Bed wheels and door frames scrape the lower edge of a hospital delivery robot's side skirt, and this part takes the scrapes. The skirt is a white ABS sheet with a flat outer face; its lower edge lies 52 mm above the floor and runs straight for 436 mm before its corners round upward. The cabinet above overhangs the skirt's face by 5 mm, and nothing on the skirt may stand out further than that. Floors are mopped and the skirt is wiped with disinfectant daily. With one on each side of every robot, 400 are needed a year.

The part is a soft edge of constant section along a straight line, so an extruded profile cut to length is enough. EPDM stands water and cleaning agents and gives under a knock.

The section is 3 mm thick and 12 mm high. At 3 mm it stays 2 mm inside the overhang of the cabinet, so it never becomes the widest point of the robot. For the same reason a plumb door frame meets the cabinet first: the strip takes bed wheels, and door frames only where their foot juts out by more than 2 mm. Its two outer edges have a 2 mm radius, so that a passing wheel slides off and a cloth doesn't catch. The back is flat and is bonded to the skirt, flush with its lower edge.

The length is 436 mm, the straight part of the edge. Both ends are cut square, with no mitre or end cap. 400 pieces use about 174 m of profile a year.

The model, in build123d:

```python
"""Rub strip. A rubber profile along the skirt's lower edge.

The origin lies on the floor, midway between the robot's sides; the skirt's outer face is at x = 245.
"""

import math
from build123d import *

BASE_X = 245
APRON_LOW_Y = 222
APRON_LOW = 52
RUB_H = 12


def tan(degrees):
    return math.tan(math.radians(degrees))


def sin(degrees):
    return math.sin(math.radians(degrees))


def outline(corners, plane=Plane.XY):
    """A face through corners (u, v) or (u, v, radius), looking along the plane's normal."""
    if sum(a[0] * b[1] - b[0] * a[1] for a, b in zip(corners, corners[1:] + corners[:1])) < 0:
        corners = corners[::-1]
    points, ends, edges = [Vector(c[0], c[1]) for c in corners], [], []
    for k, (corner, p) in enumerate(zip(corners, points)):
        radius = corner[2] if len(corner) > 2 else 0
        back, ahead = (points[k - 1] - p).normalized(), (points[(k + 1) % len(points)] - p).normalized()
        half = back.get_angle(ahead) / 2
        middle = p + (back + ahead).normalized() * (radius / sin(half) - radius) if radius else None
        ends.append((p + back * (radius / tan(half)), middle, p + ahead * (radius / tan(half))))
    for (start, middle, end), following in zip(ends, ends[1:] + ends[:1]):
        if middle is not None:
            edges.append(Edge.make_three_point_arc(start, middle, end))
        if (following[0] - end).length > 1e-6:
            edges.append(Edge.make_line(end, following[0]))
    return plane * Face(Wire(edges))


def at_y(y):
    """A sketch plane with u = x and v = z; it looks toward -y."""
    return Plane.XZ.offset(-y)


RUB_SECTION = [(BASE_X, APRON_LOW), (BASE_X + 3, APRON_LOW, 2), (BASE_X + 3, APRON_LOW + RUB_H, 2), (BASE_X, APRON_LOW + RUB_H)]

with BuildPart() as strip:
    extrude(outline(RUB_SECTION, at_y(0)), APRON_LOW_Y - 4, both=True)

result = strip.part
```
